A magnet rotor needs a ring at each end from which metal can be drilled to balance it, 40,000 rings a year. The ring sits on a steel shaft seat of 16.045 mm, against the end of a 22.6 mm core that carries magnets out to 28.6 mm. It should also stop the magnets from creeping lengthwise, without leading their field round the end. The rotor runs at up to 4,500 rpm inside a 30 mm bore, and the ring must still hold at 160 °C. At one end a 19 mm collar on the shaft stands 3 mm from the core, and the ring fills that space.

Steel would lead the magnets' field round the end, so the ring is brass, which is not magnetic, is heavy and drills cleanly. It is turned from bar and parted off.

The bore is 16 JS7, nominally 0.045 mm smaller than the seat. Brass grows more than steel, by about 8.5×10⁻⁶ × 16 × 140 = 0.019 mm at 160 °C. That leaves 0.026 mm, or 0.017 mm with the bore at its largest, so the ring needs neither glue nor a key. Heated to 240 °C, it drops over the cold shaft.

At 28 mm outside, it covers 2.7 mm of the magnets' 3 mm thickness and stays 1 mm clear of the bore. Its thickness of 3 mm fills the space at the collar and gives depth for shallow balancing holes. Small chamfers of 0.3 mm on all edges lead it onto its seat.

The part in CadQuery (millimetres):

```python
"""Balance ring."""

import cadquery as cq

CORE_BORE = 16
BALANCE_D, BALANCE_T = 28, 3
EDGE = 0.3

result = (
    cq.Workplane("XY")
    .circle(BALANCE_D / 2)
    .circle(CORE_BORE / 2)
    .extrude(BALANCE_T)
    .faces("<Z or >Z")
    .edges()
    .chamfer(EDGE)
)
```
